A flat-pack cabinet has nothing but its rear panel to keep it square. If it leans, the 3 mm gap between its doors leans too, and the doors' ends step out of line.

Positions are in mm, sideways from the cabinet's middle and up from the floor.
- The rear edges of the carcass boards are 16 wide. They are centred at ±307 (the sides) and at heights 98, 945 and 1792 (the cross panels).
- The panel must stay within ±315 and between heights 90 and 1800.
- Two wall brackets pass through it at ±150. Each has a leg 20 wide that hangs from 1784 down to 1754, with its lower corners rounded to 4. The legs are pushed through from inside.
- The buyer fixes it with a hammer.
- No flat piece in the parcel may exceed 2,000 x 700.

Make 20,000 a year.

A thin sheet is stiff in its own plane, which is the only direction that matters for squaring. I use 3 mm faced MDF, thin enough to nail through, in one piece of 628 x 1,708 mm. Two halves would pack smaller, but they could shift against each other, and the parcel takes the whole sheet.

It stops 1 mm inside its limits on every side, so no edge stands out. It overlaps the rear edges of all five boards, so nails can go into each. The saw must cut it truly square, because the buyer lines the carcass up to it.

Two 40 mm holes, centred at a height of 1,770 mm, let the bracket legs through. The farthest point of a leg is about 17.4 mm from the hole's centre, so there is over 2 mm to spare all round. Round holes need only a drill.

The model, in FreeCAD:

```python
"""Back. The origin is at its middle, 945 above the floor; y runs up, and the rear face lies on z = 0."""

import FreeCAD as App
import Part
from FreeCAD import Vector

LEFT, RIGHT = -1, 1
HEIGHT, WIDTH = 1800, 630
BOARD = 16
BACK_T = 3
DOOR_BOTTOM = 90
MID = (HEIGHT + DOOR_BOTTOM) / 2
DOOR_H = HEIGHT - DOOR_BOTTOM
BACK_W, BACK_H = WIDTH - 2, DOOR_H - 2
BRACKET_X = 150
BACK_HOLE, BACK_HOLE_AT = 40, 14  # passes a bracket's wall leg; its middle below the underside of the top panel
CEILING = HEIGHT - BOARD
BACK_HOLES = [(hand * BRACKET_X, CEILING - BACK_HOLE_AT - MID) for hand in (LEFT, RIGHT)]

panel = Part.makeBox(BACK_W, BACK_H, BACK_T, Vector(-BACK_W / 2, -BACK_H / 2, -BACK_T))
holes = [Part.makeCylinder(BACK_HOLE / 2, BACK_T + 2, Vector(x, y, -BACK_T - 1)) for x, y in BACK_HOLES]

result = panel.cut(holes)
Part.show(result)
```
